Needed: 200,000 a year of the lower shell half of a shielded data plug, used indoors. Datum: rear face, centreline; x forward, z outward (downward in use) from the body seam.

- Port: floor at z 3.3, 21 wide to x 74, then 16.6 to x 82; stop at x 50; orientation pad ahead of it, 1 high, 9.3 long, crest 14 narrowing to 7.
- Upper half: seam steps to z 2.2 at x 44.3. Its side toes, |y| 9.4 to 10.5, end at x 72.5 with upper faces at z 0.75; they arrive tilted 7° and must be held down.
- Card: underside z 0.5; notches at x 70.9 to 73.9, |y| over 8.0, the +y one starting at 69.7. It pushes back with 40 N.
- M2 screws at x 4.7 and 32, y ±10.2.
- Ø3.2 thumb screw at y 9.9, z 6.7, 830 N; the upper half's, at y -9.9, z -6.7, needs a stop in its Ø2.4 neck, x 16.5 to 26.1.
- Cable neck Ø10; shield band Ø7.5, squeezed to 7.0.
- Label 21 x 13.

Two jobs meet at the front of this half: holding the upper half's toes and taking the card's 40 N. One pair of hooks does both. Each spans x 71 to 73.8 and rises to z -0.6. Its inner side stands in the card's notch; its outer side overhangs the toe with 0.15 mm of play.

The half is die cast in zinc and nickel plated. The overhang would be an undercut, so posts in the die reach it through notches in the floor's edge, with no extra slide.

A tab behind the +y hook fits only the longer notch, so an inverted card will not seat. Ledges carry the card and overlap the nose's seam.

The floor is 1.1 mm thick and its tip has a 0.5 mm lead-in. The body has 1.5 mm walls and 2 mm at the rear. Two tapped spigots and two countersunk holes join the halves, and a keeper post holds the upper thumb screw. A 0.2 mm recess takes the label.

CAD program (build123d, mm):

```python
"""Base."""

from math import copysign, cos, radians, sin, tan
from build123d import *

BODY_W, BODY_H, BODY_L = 27, 20, 38
SHOULDER_X, SHOULDER_W, SHOULDER_H, FACET_X = 50, 0.8, 1.2, 45  # the land round the nose, which stops at the port's face
NOSE_W, NOSE_H, TIP_X = 21, 6.6, 82  # the stack port's own size, to no open standard
OPEN_X, TIP_CHAMFER, TONGUE_W, TONGUE_LEAD = 74, 1.4, 16.6, 0.5
STEP_X, EDGE_R = 44.3, 0.4
KEY_L, KEY_H, KEY_ROOT_W, KEY_TIP_W = 9.3, 1, 14, 7
LABEL_X, LABEL_L, LABEL_W, LABEL_T = 20, 21, 13, 0.1
DRAFT, CORE_DRAFT = 1, 2
WALL, REAR_WALL, NOSE_WALL, INSIDE_R = 1.5, 2, 1.1, 0.4
LIP_X, FRONT_LIP_X, LIP_T, LIP_H = (9, 28), (35.8, STEP_X + 0.4), 0.65, 1
SADDLE_X, SADDLE_L, SADDLE_FLARE = (5.4, 10), 1.5, 26
LEDGE_X, LEDGE_Y, PLAY = 47, 7.7, 0.1
WAIST_X, WAIST_Y = 64.5, 8.7  # the nose's sides are thicker toward its root
CEILING, NOSE_SEAM = BODY_H / 2 - WALL, NOSE_H / 2 - NOSE_WALL
ROOM_Y, CHANNEL_Y = BODY_W / 2 - WALL, NOSE_W / 2 - NOSE_WALL
HOOK_X, HOOK_Z = (71, 73.8), 0.6
HOOK_Y = 8.1
TOE_X = 72.5
TOE_Y = 9.2
TAB_X = 69.8
CASE_X, CASE_Y = (4.7, 32), 10.2
CASE_D = 2
CASE_SINK = 4.7
CASE_CLEAR, CASE_PITCH, TAP_END, DRILL_END = 2.4, 0.4, 2.8, 3.6
LUG_L, LUG_Y, SPIGOT_D, SPIGOT_H = 6, 7.4, 4, 2
TAP_DRILL = CASE_D - CASE_PITCH
THUMB_Y = 9.9
THUMB_Z = 6.7
BORE_D = 3.4
REAR_MOUTH = 3.7
FRONT_MOUTH = 3.9
SEAT_D = 5.6
SHANK_D = 3.2
NECK_D = 2.4
FLOAT = 7
KEEPER_X, KEEPER_Y, KEEPER_H, KEEPER_LOW, GUIDE_Z = (17, 19), (7.5, 11.5), 7.7, 6.1, 3.9
BORES = ((REAR_MOUTH, 0, CASE_X[0] + LUG_L / 2 + 0.7), (FRONT_MOUTH, SHOULDER_X, CASE_X[1] - LUG_L / 2 - 0.7))
NECK_X = (KEEPER_X[0] - 0.5, KEEPER_X[1] + PLAY + FLOAT)
CARD_T = 1
BOOT_NECK_D = 10
FLANGE_X = (2.35, 4.8)
BAND_X, BAND_D, BAND_PINCH = (FLANGE_X[1], 13), 7.5, 0.5  # the band is wound to a gauge, within 0.1
UP, DOWN = (Align.CENTER, Align.CENTER, Align.MIN), (Align.CENTER, Align.CENTER, Align.MAX)


def rib(x, y, root, tip, corner=0.3):
    """A drafted block from z = root to z = tip; x and y are its spans at the tip."""
    with BuildPart() as block:
        with BuildSketch(Plane.XY.offset(tip)), Locations((sum(x) / 2, sum(y) / 2)):
            RectangleRounded(x[1] - x[0], abs(y[1] - y[0]), corner)
        extrude(amount=root - tip)
        draft(block.faces().sort_by(Axis.Z)[1:-1], Plane.XY.offset(tip), CORE_DRAFT if tip > root else -CORE_DRAFT)
    return block.part


def both_sides(*corners):
    """The corners of an outline that is symmetric about the x axis, from those on its +y side."""
    return [(x, -y) for x, y in corners] + list(reversed(corners))


def past_seam(nose_seam):
    """All that lies beyond the stepped seam of a half. Each half is drawn with its outer face up."""
    step = STEP_X - copysign(PLAY, nose_seam)
    with BuildPart() as beyond:
        with BuildSketch(Plane.XZ):
            Polygon((-50, -50), (150, -50), (150, nose_seam), (step + 0.2, nose_seam), (step, 0), (-50, 0), align=None)
        extrude(amount=50, both=True)
    return beyond.part


def body_outside():
    """The body of either half, with its slope and corner facets."""
    with BuildPart() as body:
        with BuildSketch(Plane.XY.offset(-NOSE_SEAM)):
            Polygon(*both_sides((0, BODY_W / 2), (FACET_X, BODY_W / 2), (SHOULDER_X, NOSE_W / 2 + SHOULDER_W)), align=None)
        extrude(amount=BODY_H / 2 + NOSE_SEAM)
        # The shoulder has no draft, so that both halves bear flat on the port
        draft(body.faces().filter_by(Axis.Z, reverse=True).sort_by(Axis.X)[:-1], Plane.XY.offset(-NOSE_SEAM), DRAFT)
        with BuildSketch(Plane.XZ):
            Polygon((BODY_L, BODY_H / 2), (SHOULDER_X, NOSE_H / 2 + SHOULDER_H), (SHOULDER_X, BODY_H / 2), align=None)
        extrude(amount=BODY_W, both=True, mode=Mode.SUBTRACT)
        fillet([e for e in body.edges() if e.center().Z > 0 and e.center().X < FACET_X - 1 and abs(e.center().X - BODY_L) > 0.1], EDGE_R)
        with BuildSketch(Plane.YZ), Locations((THUMB_Y, THUMB_Z)):  # square seat for the grip on the drafted rear face
            Circle(SEAT_D / 2)
        extrude(amount=REAR_WALL / 2)
    return body.part


def base_outside():
    with BuildPart() as base:
        with BuildSketch(Plane.XY.offset(NOSE_SEAM)):
            Polygon(*both_sides((FACET_X, NOSE_W / 2), (OPEN_X, NOSE_W / 2), (OPEN_X, TONGUE_W / 2), (TIP_X - TIP_CHAMFER, TONGUE_W / 2),
                                (TIP_X, TONGUE_W / 2 - TIP_CHAMFER)), align=None)
        extrude(amount=NOSE_WALL)
        draft(base.faces().filter_by(Axis.Z, reverse=True), Plane.XY.offset(NOSE_SEAM), CORE_DRAFT)
        chamfer(base.edges().group_by(Axis.Z)[-1].sort_by(Axis.X)[-3:], TONGUE_LEAD)  # the tip and both its corners
        # Key pad: the plug enters its port one way up only
        for z, flank in ((0, 2 * KEY_H), (KEY_H, 0)):
            with BuildSketch(Plane.XY.offset(NOSE_H / 2 + z)):
                Polygon(*both_sides((SHOULDER_X - 2, KEY_ROOT_W / 2 + flank / 4), (SHOULDER_X + 2, KEY_ROOT_W / 2 + flank / 4),
                                    (SHOULDER_X + KEY_L - z / 2, KEY_TIP_W / 2 + flank)), align=None)
        loft()
        add(body_outside())
        with BuildSketch(Plane.XY.offset(BODY_H / 2)), Locations((LABEL_X, 0)):
            RectangleRounded(LABEL_L + 1, LABEL_W + 1, 2)
        extrude(amount=-2 * LABEL_T, mode=Mode.SUBTRACT)
    return base.part


def thumb_bore(mouth_d, mouth, end):
    """A tapered bore for the thumb screw, from its mouth to its end along x."""
    with BuildPart() as bore:
        with Locations(Plane((mouth, THUMB_Y, THUMB_Z), z_dir=(end - mouth, 0, 0))):
            Cone(mouth_d / 2, BORE_D / 2, abs(end - mouth), align=UP)
    return bore.part


def shell_room(*more_ribs):
    """The hollow of either half, round its lugs, screw guide, saddles and keeper"""
    grow = KEEPER_H * tan(radians(CORE_DRAFT))
    with BuildPart() as room:
        with BuildSketch(Plane.XY.offset(-NOSE_SEAM)):
            Polygon(*both_sides((REAR_WALL, ROOM_Y), (FACET_X - 0.3, ROOM_Y), (SHOULDER_X - 0.3, WAIST_Y), (WAIST_X, WAIST_Y),
                                (WAIST_X + 2, CHANNEL_Y), (TIP_X + 1, CHANNEL_Y)), align=None)
        extrude(amount=CEILING + NOSE_SEAM, taper=CORE_DRAFT)
        with BuildSketch(Plane.XZ):
            Polygon((BODY_L - 0.4, CEILING), (SHOULDER_X - 0.9, NOSE_SEAM), (TIP_X + 1, NOSE_SEAM), (TIP_X + 1, CEILING), align=None)
        extrude(amount=BODY_W, both=True, mode=Mode.SUBTRACT)
        for y in (-1, 1):
            add(rib((0, CASE_X[0] + LUG_L / 2), (y * LUG_Y, y * BODY_W), CEILING, 0), mode=Mode.SUBTRACT)
            add(rib((CASE_X[1] - LUG_L / 2, CASE_X[1] + LUG_L / 2), (y * LUG_Y, y * BODY_W), CEILING, 0), mode=Mode.SUBTRACT)
        add(rib((CASE_X[1], SHOULDER_X), (LUG_Y, BODY_W), CEILING, GUIDE_Z), mode=Mode.SUBTRACT)
        for x in SADDLE_X:
            add(rib((x, x + SADDLE_L), (-LUG_Y - 0.3, LUG_Y + 0.3), CEILING, 0), mode=Mode.SUBTRACT)
        add(rib((KEEPER_X[0] - grow, KEEPER_X[1] + grow), (grow - KEEPER_Y[0], -BODY_W), CEILING, 0), mode=Mode.SUBTRACT)
        for more in more_ribs:
            add(more, mode=Mode.SUBTRACT)
        fillet([e for e in room.edges().group_by(Axis.Z)[-1] if e.center().X < BODY_L - 0.5], INSIDE_R)
    return room.part


def shell_half(outside, room, nose_seam):
    """What cover and base share. On +y: thumb screw, tapped spigots and lip; on -y: countersinks, rebate and keeper."""
    with BuildPart() as half:
        add(outside)
        add(room, mode=Mode.SUBTRACT)
        add(past_seam(nose_seam), mode=Mode.SUBTRACT)
        # Lip and rebate overlap the seam between the lugs, against radiation
        add(rib(LIP_X, (ROOM_Y, ROOM_Y + LIP_T), 0, -LIP_H))
        add(rib((LIP_X[0] - 0.2, LIP_X[1] + 0.2), (0.5 - ROOM_Y, -ROOM_Y - LIP_T - PLAY), 0, LIP_H + 0.15), mode=Mode.SUBTRACT)
        # The keeper reaches over the seam into the neck of the other half's thumb screw
        add(rib(KEEPER_X, (-KEEPER_Y[0], -KEEPER_Y[1]), LIP_H + 0.2, -KEEPER_H))
        with BuildSketch(Plane.YZ.offset(NECK_X[0])), Locations((-THUMB_Y, -THUMB_Z)):
            Circle(NECK_D / 2 + PLAY)
            with Locations((NECK_D / 2 + PLAY, 0)):  # open toward its tip; the prong by the wall is cut short
                Rectangle(SEAT_D, SHANK_D, align=Align.MAX)
            with Locations((0, THUMB_Z - KEEPER_LOW)):
                Rectangle(SHANK_D, SHANK_D, align=Align.MAX)
        extrude(amount=NECK_X[1] - NECK_X[0], mode=Mode.SUBTRACT)
        with BuildSketch(Plane.YZ):  # seat for the boot
            Circle(BOOT_NECK_D / 2)
        extrude(amount=FLANGE_X[0] + 0.5, mode=Mode.SUBTRACT)
        # The saddles pinch the foil band to earth the braid; their mouths flare wider than the band
        with BuildSketch(Plane.YZ.offset(FLANGE_X[1] - 0.5)):
            r, flare = (BAND_D - BAND_PINCH) / 2, radians(SADDLE_FLARE)
            Circle(r)
            Trapezoid(2 * r / cos(flare), r * sin(flare), 90 - SADDLE_FLARE, align=(Align.CENTER, Align.MIN))
        extrude(amount=BAND_X[1] - BAND_X[0], mode=Mode.SUBTRACT)
        add([thumb_bore(*bore) for bore in BORES], mode=Mode.SUBTRACT)
        # Case screws: tapped spigots on one side, their sockets on the other
        with Locations(*[(x, CASE_Y) for x in CASE_X]):
            Cone(SPIGOT_D / 2 - 0.07, SPIGOT_D / 2, SPIGOT_H, align=DOWN)
            with Locations((0, 0, TAP_END)):
                Cylinder(CASE_D / 2, TAP_END + SPIGOT_H, align=DOWN, mode=Mode.SUBTRACT)
            Cylinder(TAP_DRILL / 2, DRILL_END, align=UP, mode=Mode.SUBTRACT)
        with Locations(*[(x, -CASE_Y) for x in CASE_X]):
            Cone(SPIGOT_D / 2 + PLAY, SPIGOT_D / 2 + PLAY - 0.08, SPIGOT_H + 0.2, align=UP, mode=Mode.SUBTRACT)
            with Locations((0, 0, BODY_H / 2)):
                CounterSinkHole(CASE_CLEAR / 2, CASE_SINK / 2, BODY_H / 2, 90)
    return half.part


def toe_pockets():
    """The hollow under each hook, cored through a notch in the floor's edge"""
    return [rib((HOOK_X[0] - 0.4, TOE_X + 2 * PLAY), (y * TOE_Y, y * (NOSE_W / 2 + 1)), NOSE_H / 2, HOOK_Z) for y in (-1, 1)]


with BuildPart() as base:
    feet = [rib((LEDGE_X - 0.3, SHOULDER_X), (y * (LEDGE_Y - 0.3), y * BODY_W), CEILING, NOSE_SEAM) for y in (-1, 1)]  # tie the ledges to the slope
    add(shell_half(base_outside(), shell_room(*feet), NOSE_SEAM))
    for y in (-1, 1):
        # Rebate for the cover's front lip, and a ledge under the card that laps the nose's seam
        add(rib((FRONT_LIP_X[0] - 0.2, FRONT_LIP_X[1] + 0.2), (y * (ROOM_Y - 1), y * (ROOM_Y + LIP_T + PLAY)), 0, NOSE_SEAM + 0.15), mode=Mode.SUBTRACT)
        add(rib((LEDGE_X, OPEN_X - 1), (y * LEDGE_Y, y * (WAIST_Y - 2 * PLAY)), NOSE_SEAM, CARD_T / 2))
        add(rib(HOOK_X, (y * HOOK_Y, y * (NOSE_W / 2 - 0.15)), NOSE_SEAM, -HOOK_Z, 0.4))  # the hook also stands in the card's notch
    # A tab behind one hook keeps the card from going in upside down
    add(rib((TAB_X, TOE_X), (HOOK_Y, TOE_Y - 2 * PLAY), NOSE_SEAM, PLAY - CARD_T / 2, 0.4))
    add(toe_pockets(), mode=Mode.SUBTRACT)

result = base.part
```
